Design the outer plate of a rover's right track frame. Measure x tailward from midway between the two frame screws, height from the ground, and depth inward from the plate's outer face.

- Screws: M3, fixed in the hull at x ±35, height 26.5. The frame slides 4.5 mm back and 0.8 forward past them.
- Pins: 3 mm thick and 18 long, starting at depth 1, at (−62.5, 26.5), (−48.5, 11) and (45, 11). The wheels on them are 21, 14 and 14 mm across and start at depth 3.5. The track runs round them and the drive wheel.
- Drive wheel: 22 mm across, at (60.5, 26.5), starting at depth 4.3. It turns on the hull's motor shaft and stays put as the frame slides.
- Inner plate: at depth 18.5, to be held at that distance round the front screw, where it has a round-ended seat 8.7 wide and 0.9 deep. Its blind seats for the pins' other ends stop at depth 19.3.
- Stay: a 9 mm wide arm flat on the plate, from x 35 to 60.5, which must keep its line as the plate slides.

The track can load the frame with 24 N. Dusty floors; 20 a year.

Everything on this plate rises from its inner side, so it prints in PETG on its outer face with no support.

The plate is 2 mm thick. Its outline keeps 1.5 mm inside the rims of the free wheels, which holds the track off its edges. The screw slots are 8.7 × 3.4 mm, for 5.3 mm of travel plus the screw.

At each pin a 7 mm boss rises to depth 3.2 and leaves the wheel 0.3 mm of end play. The pin's seat stops 1 mm short of the outer face, so the pin is shut in and needs no clip.

The front spacer is part of the plate. It is 8.4 mm wide and reaches depth 19.4, the bottom of the inner plate's seat. There it sets the distance and keeps the two plates, and so the pins, in line. Two rails, 9.3 mm apart and 1.6 high, guide the stay.

CAD program (build123d, mm):

```python
"""Right side plate. Outer face on z = 0, x tailward, y up from the ground. Sizes named _Y count outward from the rover's middle."""

import math
from build123d import *

AXLE_Z = 26.5  # drive wheels, idlers and side screws
IDLER_X = -62.5
ROAD_X = (-48.5, 45)
ROAD_WHEEL_D = 14
TRACK_Y = 40.5  # middle of each track
WHEEL_W = 13
PIN_D = 3
PIN_L = 18
SEAT_PLAY = 0.2
LEAD_IN = 0.4
SEAM_EDGE = 0.3
CLEAT_H = 4
ROAD_Z = CLEAT_H + ROAD_WHEEL_D / 2
STAY_W = 9
RAIL_W, RAIL_H = 2, 1.6  # guide it on the side plate
PLATE_Y, PLATE_T, PLATE_EDGE = 50.5, 2, 0.4
PLATE_REAR_X, PLATE_END_R, PLATE_CORNER_R = 58.5, 9, 5.5
SCREW_X = (-35, 35)
SLOT_TRAVEL = 4.5  # the frames slide back by this, which lets the tracks off
TAKE_UP = 0.8  # and forward by this, which takes up the track's slack; the heads cover this end of the slots
SLOT_R = 0.6
INNER_Y = 30
INNER_T = 2
HUB_D, END_PLAY = 7, 0.3  # thrust bosses round the axle pins
SPACER_W, SPACER_SEAT = 8.4, 0.9  # the front spacer sits in the inner plate and keeps the axle pins square
FIT = 0.15  # play a side in pockets
M3_CLEAR = 3.4
AXLES = [(IDLER_X, AXLE_Z), *((x, ROAD_Z) for x in ROAD_X)]


def toward(centre, distance, degrees):
    return Vector(*centre) + Vector(distance, 0).rotate(Axis.Z, degrees)


def plate_outline(rear_x):
    with BuildSketch() as outline:
        with Locations((IDLER_X, AXLE_Z), (rear_x, AXLE_Z)):
            Circle(PLATE_END_R)
        with Locations(*AXLES[1:]):
            Circle(PLATE_CORNER_R)
        ends = [((IDLER_X, AXLE_Z), PLATE_END_R), *((at, PLATE_CORNER_R) for at in AXLES[1:]), ((rear_x, AXLE_Z), PLATE_END_R)]
        corners = []
        for (a, ra), (b, rb) in zip(ends, ends[1:] + ends[:1]):
            normal = math.degrees(math.atan2(b[1] - a[1], b[0] - a[0]) - math.acos((ra - rb) / math.dist(a, b)))
            corners += [toward(a, ra, normal), toward(b, rb, normal)]
        Polygon(*corners, align=None)
    return outline.sketch


def slot(width, x):
    """Round-ended, about what stands at x on the hull, for the frame's whole travel."""
    with BuildSketch() as sketch:
        with Locations((x + (TAKE_UP - SLOT_TRAVEL) / 2, AXLE_Z)):
            SlotCenterToCenter(TAKE_UP + SLOT_TRAVEL, width)
    return sketch.sketch


def screw_slots():
    with BuildSketch() as sketch:
        with Locations(*((x + (TAKE_UP - SLOT_TRAVEL) / 2, AXLE_Z) for x in SCREW_X)):
            RectangleRounded(TAKE_UP + SLOT_TRAVEL + M3_CLEAR, M3_CLEAR, SLOT_R)
    return sketch.sketch


hub = PLATE_Y - TRACK_Y - WHEEL_W / 2 - END_PLAY
with BuildPart() as plate:
    extrude(plate_outline(PLATE_REAR_X), amount=PLATE_T)
    chamfer(plate.edges().group_by(Axis.Z)[0], PLATE_EDGE)

    # Rails for the wheel stay
    with BuildSketch():
        with Locations(((SCREW_X[1] + PLATE_REAR_X) / 2, AXLE_Z)), GridLocations(0, STAY_W + 2 * FIT + RAIL_W, 1, 2):
            Rectangle(PLATE_REAR_X - SCREW_X[1], RAIL_W)
    extrude(amount=PLATE_T + RAIL_H)
    chamfer(plate.edges().group_by(Axis.Z)[-1], LEAD_IN)

    # Front spacer to the inner plate, and bosses with seats for the axle pins
    extrude(slot(SPACER_W, SCREW_X[0]), amount=PLATE_Y - INNER_Y - INNER_T + SPACER_SEAT)
    chamfer(plate.edges().group_by(Axis.Z)[-1], SEAM_EDGE)
    with BuildSketch():
        with Locations(*AXLES):
            Circle(HUB_D / 2)
    extrude(amount=hub)
    with Locations((0, 0, hub)), Locations(*AXLES):
        CounterSinkHole((PIN_D + SEAT_PLAY) / 2, PIN_D / 2 + LEAD_IN, hub - (PLATE_Y - TRACK_Y - PIN_L / 2), 90)

    extrude(screw_slots(), amount=PLATE_Y, mode=Mode.SUBTRACT)

result = plate.part
```
